Please design the guide for a pump plunger of 5.97 diameter, hardened steel, stroke 5. Zero is the joint between pump case and manifold; plus points into the manifold. All in mm.

Case and manifold each have a recess of 20.05 diameter, 3 deep. Behind the case's recess runs a way of 14.5. A return spring of 9.6 inside diameter lies in it and bears against your part. The plunger's head comes as near as -12.5, with a cone 1 high in front of it.

In the manifold a PTFE rod seal, 8.9 outside, sits in a pocket of the same diameter that starts at +3. The seal's heel must be backed at +4. A second, soft seal is wanted behind it.

The seal pushes back with about 680 N at 200 bar. The crank's side load tips the plunger by up to 1.4 N m. Oil seeps past sparingly. 60 a year.

A hard steel plunger with side load and little oil wants a bronze guide. Phosphor bronze is turned here in one clamping, so bore and outside run true.

Length is what resists tipping. A nose 7.5 long reaches back inside the spring, which makes the guide 14.5 overall. The 1.4 N m then becomes a pair of forces of about 100 N. The nose is 9.2 across, inside a spring of 9.6, and ends at -10.5, 2 mm short of the plunger's head.

The flange is 20 x 6, half in each recess, so it lines up case and manifold. It passes the seal's 680 N to the case's recess at about 5.5 MPa.

A spigot 1 mm long and 8.84 across enters the seal pocket and backs the heel. The groove in the bore, 8.6 x 2, takes an O-ring of 1.5 cord, squeezed 12%.

CAD program (CadQuery, mm):

```python
"""Gland. z = 0 is the flange's face on the floor of the case's recess, at -3 from the joint between case and manifold; plus points into the manifold."""

import cadquery as cq

PLUNGER_D = 6
GLAND_D = 20
GLAND_T = 6
GLAND_NOSE_D = 9.2
GLAND_NOSE_L = 7.5
ROD_SEAL_D = 8.9
GLAND_SPIGOT_L = 1

GLAND_GROOVE, GLAND_GROOVE_D = (2, 4), 8.6  # an O-ring behind the rod seal, squeezed 12%
GLAND_SPIGOT_R, GLAND_TOP = ROD_SEAL_D / 2 - 0.03, GLAND_T + GLAND_SPIGOT_L
GLAND_PROFILE = [(PLUNGER_D / 2 + 0.3, -GLAND_NOSE_L), (GLAND_NOSE_D / 2 - 0.4, -GLAND_NOSE_L), (GLAND_NOSE_D / 2, 0.4 - GLAND_NOSE_L), (GLAND_NOSE_D / 2, 0),
                 (GLAND_D / 2 - 0.4, 0), (GLAND_D / 2, 0.4), (GLAND_D / 2, GLAND_T - 0.4), (GLAND_D / 2 - 0.4, GLAND_T), (GLAND_SPIGOT_R, GLAND_T), (GLAND_SPIGOT_R, GLAND_TOP), (PLUNGER_D / 2, GLAND_TOP),
                 (PLUNGER_D / 2, GLAND_GROOVE[1]), (GLAND_GROOVE_D / 2, GLAND_GROOVE[1]), (GLAND_GROOVE_D / 2, GLAND_GROOVE[0]), (PLUNGER_D / 2, GLAND_GROOVE[0]), (PLUNGER_D / 2, 0.3 - GLAND_NOSE_L)]

result = cq.Workplane("XZ").polyline(GLAND_PROFILE).close().revolve(360, (0, 0), (0, 1))
```
